Under the sloped roof of our outdoor cabinet we want a second barrier: something that seals the body's top against any water that gets past the roof, and carries 20 mm of glued foam underneath.

Datum is the middle of the body's top edge. The walls measure 900 × 1200 outside. Four 24 mm round lifting posts rise through the top at x ±428.5, y ±460. The frame's top rails offer ten tapped M5 holes: at x ±428.5, y −350, 0 and 350; and at x ±200, y −538.5 and 578.5. The roof's sides hang 10.5 mm outside the walls, and whatever we add must pass inside them. It goes on after the rack has been lowered in from above, and should come off again for repairs. IP55, −15 to +55 °C, 500 a year.

A shallow lid that laps over the walls keeps water off the joint even if the sealant ages. A flat plate would leave its edge seam open to every drip.

I fold it from one piece of 1.5 mm galvanised sheet, 906 × 1206 mm outside, with its skirt ending 14.5 mm below the walls' top edge. That leaves 1.5 mm all round between skirt and wall for a bead of sealant, and the skirt still passes 7.5 mm inside the roof's sides.

The posts pass through 30 mm holes. The 3 mm ring round each is filled with sealant, and it also forgives the posts' welding errors. Ten 8 mm holes take M5 screws into the rails; they hold the lid down on its bead and let it come off later. The four welded rails can easily put a thread 1 mm out, and the usual 5.5 mm hole would leave its screw only 0.25 mm of play; these leave 1.5 mm. A 16 mm sealing washer under each screw's head keeps water out of them: even with the screw against the hole's edge, it laps 2.5 mm over the sheet.

Blank and holes are laser cut and the four edges folded, so no panel tool is needed. The folds leave a 3 × 3 mm opening at each corner, where water would still reach the bead, so all four corners are welded shut. The weld burns off the zinc there, and the corners get a zinc-rich primer before the lid is coated. It is coated as a single piece.

CAD program (CadQuery, mm):

```python
"""Ceiling. A lid over the walls, under the roof"""

import cadquery as cq

CEILING_HOLE = 8  # for M5: the threads lie in welded rails; a 16 mm sealing washer covers each hole
T = 1.5
WIDTH = 900
DEPTH = 1200
TUBE = 40
GUTTER = 40
WALL_X = WIDTH / 2 - T  # inner face of the side walls
FRAME_X = WALL_X - TUBE / 2
FRAME_Y0, FRAME_Y1 = GUTTER + T, DEPTH - T
ROOF_POSTS = 920
ROOF_POST_D = 24
CEILING_SKIRT, CEILING_PITCH, CEILING_SPREAD = 16, 350, 400  # its screws' spacing along the sides and across
CEILING_SCREWS = [*[(s * FRAME_X, DEPTH / 2 + k * CEILING_PITCH) for s in (-1, 1) for k in (-1, 0, 1)],
                  *[(s * CEILING_SPREAD / 2, y) for s in (-1, 1) for y in (FRAME_Y0 + TUBE / 2, FRAME_Y1 - TUBE / 2)]]
SIDES = (-1, 1)


def circles(places, d):
    return cq.Workplane("XY").pushPoints(places).circle(d / 2)


def folded(plane, across, depth, t, r):
    """Section of folded sheet: a channel with its outer face on z = 0."""
    zone = t + r
    return (
        cq.Workplane(plane)
        .moveTo(-across, depth)
        .lineTo(-across, zone)
        .tangentArcPoint((-across + zone, 0), relative=False)
        .lineTo(across - zone, 0)
        .tangentArcPoint((across, zone), relative=False)
        .lineTo(across, depth)
        .lineTo(across - t, depth)
        .lineTo(across - t, zone)
        .tangentArcPoint((across - zone, t), relative=False)
        .lineTo(-across + zone, t)
        .tangentArcPoint((-across + t, zone), relative=False)
        .lineTo(-across + t, depth)
        .close()
    )


def pan(w, h, depth, t, r=None):
    """A sheet with four edges folded up; its outer face lies on z = 0. The flanges almost meet at the corners, where the bends leave an opening as wide as t + r."""
    r = r or t
    zone = t + r
    sheet = cq.Workplane("XY")
    for plane, across, along in (("XZ", w / 2, h / 2), ("YZ", h / 2, w / 2)):
        channel = folded(plane, across, depth, t, r).extrude(along - zone, both=True)
        flanges = (
            cq.Workplane(plane)
            .pushPoints([(s * (across - t / 2), (zone + t + depth) / 2) for s in SIDES])
            .rect(t, depth - zone - t)
            .extrude(along - t - 0.2, both=True)
        )
        channel = channel.union(flanges)
        sheet = sheet.union(channel) if sheet.solids().size() else channel
    return sheet


def roof_posts():
    return [(a * FRAME_X, b * ROOF_POSTS / 2) for a in SIDES for b in SIDES]


# The openings at its four corners are welded shut; the welds aren't drawn
lid = (
    pan(WIDTH + 4 * T, DEPTH + 4 * T, CEILING_SKIRT, T)
    .rotate((0, 0, 0), (1, 0, 0), 180)
    .translate((0, 0, T))
    .cut(circles(roof_posts(), ROOF_POST_D + 6).extrude(T))
    .cut(circles([(x, y - DEPTH / 2) for x, y in CEILING_SCREWS], CEILING_HOLE).extrude(T))
)

result = lid
```
